Operators lead a heavy swinging beam into a press by hand. They need something to hold near its far end.

- It sits on the side of a 140 mm square tube with a 4 mm wall. The tube is closed at both ends, but the opposite wall may have openings for a tool.
- One gloved hand must fit round it, and the knuckles must clear the beam.
- Normal pull is below 30 N. When someone stops the moving arm it may reach 300 N, in any direction.
- It must not snag clothing or come loose.
- Oil mist, gloves, daily use.

Output is 20 machines a year with one each.

A bow bent from one round bar has no joints to work loose and no ends to snag. I use 16 mm S235 bar, painted, with its legs 150 mm apart. Bends of 25 mm radius leave 100 mm of straight grip, and the grip's centre stands 55 mm off the beam, so 47 mm are clear for a gloved hand.

A pull of 300 N across the legs gives each 150 N on a 55 mm lever, or 8.3 N m. At the foot the bar is weakened by its thread, and the stress there is about 22 MPa.

Each end is tapped M8, 15 mm deep, which leaves 4 mm of wall round the thread. Screws come from inside the beam, through openings in the far wall. The outside therefore stays free of screw heads and flanges. The screws clamp only the 4 mm wall and could work loose in daily use, so they go in with medium thread lock.

The model, in CadQuery:

```python
"""Handle."""

import math
import cadquery as cq

HANDLE_SPAN = 150
HANDLE_REACH = 55
HANDLE_D = 16
HANDLE_BEND = 25
PITCH = {3: 0.5, 4: 0.7, 5: 0.8, 6: 1, 8: 1.25, 10: 1.5, 12: 1.75, 16: 2, 20: 2.5}
BOTH = (-1, 1)


def tapped(m, depth):
    """A blind tapped hole that goes up from the origin, with its core drilled deeper."""
    core, deep = m - PITCH[m], depth + 3 * PITCH[m]
    tip = core / 2 / math.tan(math.radians(70))
    return (
        cq.Workplane("XZ")
        .polyline([(0, 0), (m / 2, 0), (m / 2, depth), (core / 2, depth), (core / 2, deep), (0, deep + tip)])
        .close()
        .revolve(360, (0, 0), (0, 1))
    )


def bow(d, span, reach, bend):
    """A rod bent to a U that stands on z = 0."""
    path = (
        cq.Workplane("XZ")
        .moveTo(-span / 2, 0)
        .lineTo(-span / 2, reach - bend)
        .tangentArcPoint((bend, bend))
        .lineTo(span / 2 - bend, reach)
        .tangentArcPoint((bend, -bend))
        .lineTo(span / 2, 0)
    )
    return cq.Workplane("XY").center(-span / 2, 0).circle(d / 2).sweep(path)


handle = bow(HANDLE_D, HANDLE_SPAN, HANDLE_REACH, HANDLE_BEND)
for k in BOTH:
    handle = handle.cut(tapped(8, 15).translate((k * HANDLE_SPAN / 2, 0, 0)))

result = handle
```
